- Guides a 3.0 mm fibre cable out of the back of a plug so that it never bends tighter than 30 mm. People also push the plug home by it.
- Datum: the flat rear face of the plug's head, 8.0 mm wide and 7.2 high.
- Behind it, in order: a neck 5.1 across to 0.9 mm; a collar and crimped ring, 6.05 across but for a 5.79 waist from 2.6 to 4.2, to 5.7; a taper to 4.29 at 7.2; that diameter to 10.7; then bare jacket.
- It goes on last, from the cable side, without glue, and must stay on when the cable is tugged.
- Room: 45 mm behind the datum. Neighbouring plugs leave 12.4 × 7.7 mm.
- Quantity: 150,000 a year.

Stiff at the plug and soft at the tail is what keeps a bend gentle. The boot is 33.5 mm long and slims from 7.4 to 4.0 mm. Seven pairs of slots cut it, 2.9 mm apart. The six pairs nearest the tail each leave two webs, from 1.9 mm wide at the tail to 2.8; the seventh is shallower and stays clear of the bore. Each pair is turned a quarter from the last, so the boot bends in every direction.

It is moulded in TPE, which stretches on and grips. The seats are 0.3 mm smaller than the ring's 6.05 and 4.29 diameters. A lip with a 5.3 mm bore drops into the neck in front of the 6.05 collar and holds the boot on; it stretches 14% to get there. The mouth butts on the head, so a push goes straight into the plug.

Each slot runs straight across, so all of them open toward the two mould halves despite the quarter turns. A stepped core pin forms the bore and draws out of the mouth. At the tail the bore is 3.1.

The part in OpenSCAD (millimetres):

```openscad
// Boot. x runs rearward from the tip of the plug's housing; the datum, the head's rear face, is at x = HEAD_END.

$fn = 96;

CABLE_D = 3.0;
PLAY = 0.2;
CORNER = 0.3;
HEAD_END = 27.3;
POST_D = 5.1;
POST_END = 33.0;
COLLAR_X = 28.2;
RING_STEP = 34.5;
RING_END = 38.0;
RING_D = 6.3;
JACKET_GRIP = 2.8;
RING_OPEN = [5.4, 3.3];  // its bores before crimping, which pass post with yarn and jacket
BOOT_L = 33.5;
SLOT_END = 2.6;
SLOT_PITCH = 2.9;
BOOT_OUTLINE = [[0, 7.4], [13, 6.8], [19.5, 6.0], [25.5, 4.6], [29, 4.1], [BOOT_L, 4.0]];
SLOTS = [[1.1, 1.9], [1.1, 1.9], [1.1, 2.1], [1.1, 2.2], [1.1, 2.4], [0.7, 2.8], [0.7, 4.8]];
BOOT_BITE = 0.3;
LIP_D = 5.3;
TAIL_BORE = 3.1;
BOOT_END = HEAD_END + BOOT_L;
CURVE_STEPS = 16;  // segments between two points of the outline's curve
eps = 0.01;

// A round solid from [x, diameter] points.
module turned(outline) {
    rotate([0, 90, 0])
        rotate_extrude()
            polygon([
                [0, outline[0].x],
                for (p = outline) [p.y / 2, p.x],
                [0, outline[len(outline) - 1].x]
            ]);
}

// The ring's outside where it has that bore: its section keeps one area.
function ring_outside(bore) = sqrt(pow(RING_D, 2) - pow(RING_OPEN[0], 2) + pow(bore, 2));

// A lip that drops in before the post's collar, a tight seat on the ring's two diameters, then a taper to the jacket.
module boot_bore() {
    large = ring_outside(POST_D) - BOOT_BITE;
    small = ring_outside(JACKET_GRIP) - BOOT_BITE;
    turned([
        [HEAD_END - eps, large], [HEAD_END, large], [HEAD_END + CORNER, LIP_D],
        [COLLAR_X - PLAY, LIP_D], [COLLAR_X, large], [POST_END, large],
        [RING_STEP, small], [RING_END, small], [RING_END + 0.5, CABLE_D + 0.5],
        [BOOT_END, TAIL_BORE], [BOOT_END + eps, TAIL_BORE]
    ]);
}

function unit(v) = v / norm(v);

// Velocities at the points of a cubic spline with continuous curvature; the first and last stay as given.
function velocities(v, h, slope, rounds = 50) =
    rounds == 0 ? v :
    velocities([
        for (i = [0 : len(v) - 1])
            i == 0 || i == len(v) - 1 ? v[i] :
            (3 * (h[i] * slope[i - 1] + h[i - 1] * slope[i]) - h[i] * v[i - 1] - h[i - 1] * v[i + 1])
                / (2 * (h[i - 1] + h[i]))
    ], h, slope, rounds - 1);

// Point at t = 0..1 between a and b, with velocities va and vb over a span of length h.
function hermite(a, b, va, vb, h, t) =
    a * (1 + 2 * t) * pow(1 - t, 2) + b * t * t * (3 - 2 * t)
    + h * (va * t * pow(1 - t, 2) - vb * t * t * (1 - t));

// A smooth curve through the points, with unit tangents at its ends.
function spline(points, tangents) =
    let (
        last = len(points) - 1,
        h = [for (i = [0 : last - 1]) norm(points[i + 1] - points[i])],
        slope = [for (i = [0 : last - 1]) (points[i + 1] - points[i]) / h[i]],
        v = velocities([tangents[0], for (i = [1 : last - 1]) slope[i], tangents[1]], h, slope)
    )
    [
        points[0],
        for (i = [0 : last - 1], k = [1 : CURVE_STEPS])
            hermite(points[i], points[i + 1], v[i], v[i + 1], h[i], k / CURVE_STEPS)
    ];

outline = [for (p = BOOT_OUTLINE) [HEAD_END + p.x, p.y / 2]];
end = len(outline) - 1;
tangents = [unit(outline[1] - outline[0]), unit(outline[end] - outline[end - 1])];
curve = spline([for (i = [1 : end]) outline[i]], tangents);

// A pair of slots that leaves a web between them.
module slots(width, web) {
    linear_extrude(height = 2 * RING_D, center = true)
        for (side = [-1, 1])
            translate([0, side * (web + RING_D) / 2])
                hull()
                    for (tip = [-1, 1])
                        translate([0, tip * (RING_D - width) / 2])
                            circle(d = width);
}

difference() {
    turned([
        [outline[0].x, 2 * outline[0].y],
        for (p = curve) [p.x, 2 * p.y]
    ]);
    boot_bore();
    for (n = [0 : len(SLOTS) - 1])  // each pair a quarter turn from the last
        translate([BOOT_END - SLOT_END - n * SLOT_PITCH, 0, 0])
            rotate([n % 2 == 1 ? 0 : 90, 0, 0])
                slots(SLOTS[n][0], SLOTS[n][1]);
}
```
